- Job: carry the rotating screw nut that lifts a robot's tool shaft, in line with a guide nut further down.
- Datum: shaft axis, z = 0 on the tops of six cast posts, z up.
- The posts end in 14 mm wide lands of a common 80 mm bore. M4 threads on a 90 mm circle, at −96, −45, 6, 57, 108 and 186°.
- Nut: flange 72 across seated at z = 8, pilot 56 reaching 9 below it, six M4 screws on 64 that enter 6 mm.
- A belt pulley 52.7 across turns under the nut, from z = −2 down. Its belt leaves at 173°, centred at z = −14, 10 wide.
- Lift force 720 N at peak, up or down; belt pull about 100 N plus its tension.
- A cover leaves a radius of 53 mm.
- Yearly need: 600.

This is a ring between two pilots, so I turn it from 6061-T6 and cut spigot and pilot in one chucking; that keeps the nut on the shaft's axis. 

The plate is 102 across and 8 thick. A spigot reaches 7 mm down into the posts. They touch it only on six narrow lands, and that depth gives each a proper face against the belt's pull. The spigot still ends 2 mm above the belt's upper edge.

The 56 mm bore runs right through. It guides the nut's pilot at the top and leaves 1.6 mm round the pulley below.

When the tool presses down, the nut pushes the support up off its posts. The six M4 screws share 720 N, 120 N each on average. They are unevenly spaced, with their centre 6 mm off the shaft's axis, so the one at 186° takes about 160 N. That is little beside the preload of an M4. The nut's own six threads lie on 64, over the spigot, so they have metal below the plate and can be 7.5 mm deep.

The part in FreeCAD (millimetres):

```python
"""Nut support."""

import math
import FreeCAD as App
import Part
from FreeCAD import Vector

PITCH = {3: 0.5, 4: 0.7, 5: 0.8, 6: 1, 8: 1.25, 10: 1.5}
TAP_DRILL = {3: 2.5, 4: 3.3, 5: 4.2, 6: 5, 8: 6.8, 10: 8.5}
CLEAR = {3: 3.4, 4: 4.5, 5: 5.5, 6: 6.6, 8: 9}
DRILL_POINT = 140
TAP_DEPTH = dict(flange=16, panel=9.5, gear_25=9.5, cap=7, rail=9, support=10, nose=8.5, nut=7.5, stay=7.5, motor=8.5, rim=8, spindle=8, stop=32)
PILOT_PLAY = 0.04  # taken off every spigot
LEAD_IN = 0.5
NUT_PILOT = 56
NUT_PCD = 64
NUT_SCREWS = 6
SUPPORT_PCD, SUPPORT_ANGLES = 90, (-96, -45, 6, 57, 108, 186)  # the last post stands inside the belt's loop
QUILL_BORE = 80
SUPPORT_D, SUPPORT_T, SUPPORT_SPIGOT = 102, 8, 7


def tan(degrees):
    return math.tan(math.radians(degrees))


def polar(r, degrees, at=(0, 0)):
    return at[0] + r * math.cos(math.radians(degrees)), at[1] + r * math.sin(math.radians(degrees))


def circle_of(pcd, count, start=0, at=(0, 0)):
    return [polar(pcd / 2, start + 360 * k / count, at) for k in range(count)]


def standing(points, z):
    return [Vector(x, y, z) for x, y in points]


SUPPORT_HOLES = [polar(SUPPORT_PCD / 2, a) for a in SUPPORT_ANGLES]
NUT_HOLES = circle_of(NUT_PCD, NUT_SCREWS, 30)


def disc(d, low, high, at=(0, 0)):
    return Part.makeCylinder(d / 2, high - low, Vector(at[0], at[1], low))


def drill_depth(m, depth):
    return depth + 2.5 * PITCH[m]


def tapped(m, depth, places):
    """Blind tapped holes along -z of each place, with the drill's run-out and point."""
    core, deep = TAP_DRILL[m] / 2, drill_depth(m, depth)
    point = core / tan(DRILL_POINT / 2)
    thread = Part.makeCylinder(m / 2, depth, Vector(0, 0, -depth))
    run_out = Part.makeCylinder(core, deep - depth, Vector(0, 0, -deep))
    tip = Part.makeCone(0, core, point, Vector(0, 0, -deep - point))
    hole = thread.multiFuse([run_out, tip]).removeSplitter()
    return [hole.translated(p) for p in places]


def spigot_r(d):
    return (d - PILOT_PLAY) / 2


def rims(shape, corners):
    """The circular edges at these (radius, height) corners."""
    return [e for e in shape.Edges if isinstance(e.Curve, Part.Circle)
            and any(abs(e.Curve.Radius - r) < 1e-4 and abs(e.Curve.Center.z - z) < 1e-4 for r, z in corners)]


support = disc(SUPPORT_D, 0, SUPPORT_T).fuse(disc(2 * spigot_r(QUILL_BORE), -SUPPORT_SPIGOT, 0))
support = support.cut(disc(NUT_PILOT, -SUPPORT_SPIGOT - 1, SUPPORT_T + 1)).removeSplitter()
support = support.makeChamfer(LEAD_IN, rims(support, [
    (spigot_r(QUILL_BORE), -SUPPORT_SPIGOT), (SUPPORT_D / 2, 0), (SUPPORT_D / 2, SUPPORT_T), (NUT_PILOT / 2, SUPPORT_T)]))
support = support.cut([disc(CLEAR[4], -1, SUPPORT_T + 1, p) for p in SUPPORT_HOLES])
support = support.cut(tapped(4, TAP_DEPTH["nut"], standing(NUT_HOLES, SUPPORT_T)))

result = support
Part.show(result)
```
